This side member of a pallet robot joins its running gear, lift and deck; 150 are needed a year. Measure x rearward from the wheel axle, y out from the centreline and z from the floor. Its inner face is at y 264, between end walls at x ±588. A 25 mm pivot pin passes at x -200, z 100 and puts about 2.1 kN on it at rest. A 110 mm gearbox passes through at x 0, z 100 and moves 7 mm up and down. The front castor sweeps 85 mm round x -497, and its seat rises to z 148. The rear castor's seat has its top at z 136, from x 405 back. A belly plate (top at z 26, M6 screws at y 251) and a deck plate (underside at z 286, M6 screws at y 287) fasten to it. Deck loads of 2.45 kN act at x ±527. Motor controllers and a scanner bracket need M4 threads, and cables must cross.

One sheet can be side wall and both fastening ledges if it is bent to a Z: the foot turns in to y 240 for the belly plate, the top turns out to y 300 for the deck. S235 of 4 mm is laser cut, bent and welded, and takes the M4 threads directly. The M6 screws go into self-clinching nuts in 8.7 mm holes. In the foot these holes begin less than 5 mm from the bend, which would draw them oval, so all the 8.7 mm holes are drilled in jigs once the frame is welded.

The gearbox opening is 130 mm wide and reaches z 173, which leaves 10 mm at each side and 11 mm above at full travel. Only 113 mm of depth remains over it. The corner loads bend the web there by about 0.6 kN m, or some 50 MPa with the top flange helping. The front is cut away to z 160, 12 mm above the castor's seat, and the rear stands on its seat at z 136.

The pin's 2.1 kN on 25 x 4 mm is 21 MPa. The top flange stops at x ±550 in an 8 mm round relief, so that no crack starts at a sharp corner. Cable windows have rounded corners for the same reason.

CAD program (CadQuery, mm):

```python
"""Left web, drawn in its place on the robot. The robot's left is -y, so the brief's y outward is negative here."""

import cadquery as cq

CORNERS = [(-1, -1), (1, -1), (-1, 1), (1, 1)]  # front left, rear left, front right, rear right
CLINCH = 8.7
LENGTH = 1400
WIDTH = 860
SHELL_WALL = 4
DECK_Z = 295
BULKHEAD_X = 405
BELLY_Z, BELLY_T, DECK_T = 22, 4, 5
FRAME_TOP, FRAME_BOTTOM = DECK_Z - SHELL_WALL - DECK_T, BELLY_Z + BELLY_T
WEB_Y, WEB_T, WEB_TOP_FLANGE, WEB_FOOT_FLANGE, MOTOR_SLOT, FRONT_ARCH = 264, 4, 300, 240, 65, 160
FLANGE_END, FLANGE_RELIEF = 550, 8  # the top flange ends in a round relief, so that no crack starts there
END_X = 588
BELLY_SCREWS = [(sx * x, sy * 251) for sx, sy in CORNERS for x in (90, 240, 385)]
DECK_SCREWS = [(sx * x, sy * 287) for sx, sy in CORNERS for x in (95, 340, 510)] + [(sx * 571, sy * 130) for sx, sy in CORNERS]
CORNER_WINDOW, WEB_WINDOW, LOW_WINDOW = (455, 518, 212, 264, 12), (245, 312, 85, 228, 20), (85, 150, 55, 108, 15)
SCANNER_WEB_SCREWS = [(540, 226), (564, 226)]
WHEEL_D = 200
AXLE_Z = WHEEL_D / 2
PIVOT_X = -200
PIN_D = 25
CASTOR_H = 128
CASTOR_SEAT_T = 8
CONTROLLER = (120, 90, 40)
CONTROLLER_X = 170
CONTROLLER_Z = 195
EAR = 7


def window(x0, x1, z0, z1, radius=0):
    """A cutter through the web, with rounded corners."""
    block = cq.Workplane("XY").box(x1 - x0, 2 * WIDTH, z1 - z0)
    if radius:
        block = block.edges("|Y").fillet(radius)
    return block.translate(((x0 + x1) / 2, 0, (z0 + z1) / 2))


def holes(points, diameter):
    """Cutters for round holes through the web, at (x, z)."""
    return cq.Workplane("XZ").pushPoints(points).circle(diameter / 2).extrude(WIDTH)


CASTOR_SEAT = CASTOR_H + CASTOR_SEAT_T
SHOULDER = FRAME_TOP - 2 * WEB_T - 1  # just under the bend of a top flange
CONTROLLER_SCREWS = [(sx * CONTROLLER_X, CONTROLLER_Z + sz * (CONTROLLER[0] / 2 + EAR)) for sx, sz in CORNERS]


def both_sides(opening):
    """An opening and its mirror image."""
    near, far, *rest = opening
    return [window(near, far, *rest), window(-far, -near, *rest)]


def bend_edges(*corners):
    """Selects the lengthwise edges at the given (y, z) corners."""
    first, second = [cq.selectors.NearestToPointSelector((0, y, z)) for y, z in corners]
    return first + second


inner, outer = -WEB_Y, -(WEB_Y + WEB_T)
foot, top = FRAME_BOTTOM + WEB_T, FRAME_TOP - WEB_T

# the bent sheet, with an inside bend radius of one thickness
part = (
    cq.Workplane("YZ", origin=(-END_X, 0, 0))
    .polyline([
        (-WEB_FOOT_FLANGE, FRAME_BOTTOM),
        (outer, FRAME_BOTTOM),
        (outer, top),
        (-WEB_TOP_FLANGE, top),
        (-WEB_TOP_FLANGE, FRAME_TOP),
        (inner, FRAME_TOP),
        (inner, foot),
        (-WEB_FOOT_FLANGE, foot),
    ])
    .close()
    .extrude(2 * END_X)
)
part = part.edges(bend_edges((inner, foot), (outer, top))).fillet(WEB_T)
part = part.edges(bend_edges((outer, FRAME_BOTTOM), (inner, FRAME_TOP))).fillet(2 * WEB_T)

openings = [
    window(-LENGTH, -BULKHEAD_X, 0, FRONT_ARCH, 12),  # over the front castor
    window(BULKHEAD_X, LENGTH, 0, CASTOR_SEAT),  # on the rear castor's seat
    window(-MOTOR_SLOT, MOTOR_SLOT, -MOTOR_SLOT, AXLE_Z + MOTOR_SLOT + 8, MOTOR_SLOT - 10),
    *both_sides(CORNER_WINDOW),
    *both_sides(LOW_WINDOW),
    window(*WEB_WINDOW),
    *both_sides((FLANGE_END, LENGTH, SHOULDER - FLANGE_RELIEF, DECK_Z, FLANGE_RELIEF)),  # ends the top flange, with its round relief
    holes([(PIVOT_X, AXLE_Z)], PIN_D),
    holes(CONTROLLER_SCREWS, 4),
    holes(SCANNER_WEB_SCREWS, 4),
]
for opening in openings:
    part = part.cut(opening)

part = part.cut(cq.Workplane("XY").pushPoints(BELLY_SCREWS).circle(CLINCH / 2).extrude(FRAME_BOTTOM + WEB_T))
part = part.cut(cq.Workplane("XY", origin=(0, 0, FRAME_TOP)).pushPoints(DECK_SCREWS).circle(CLINCH / 2).extrude(-WEB_T))

result = part
```
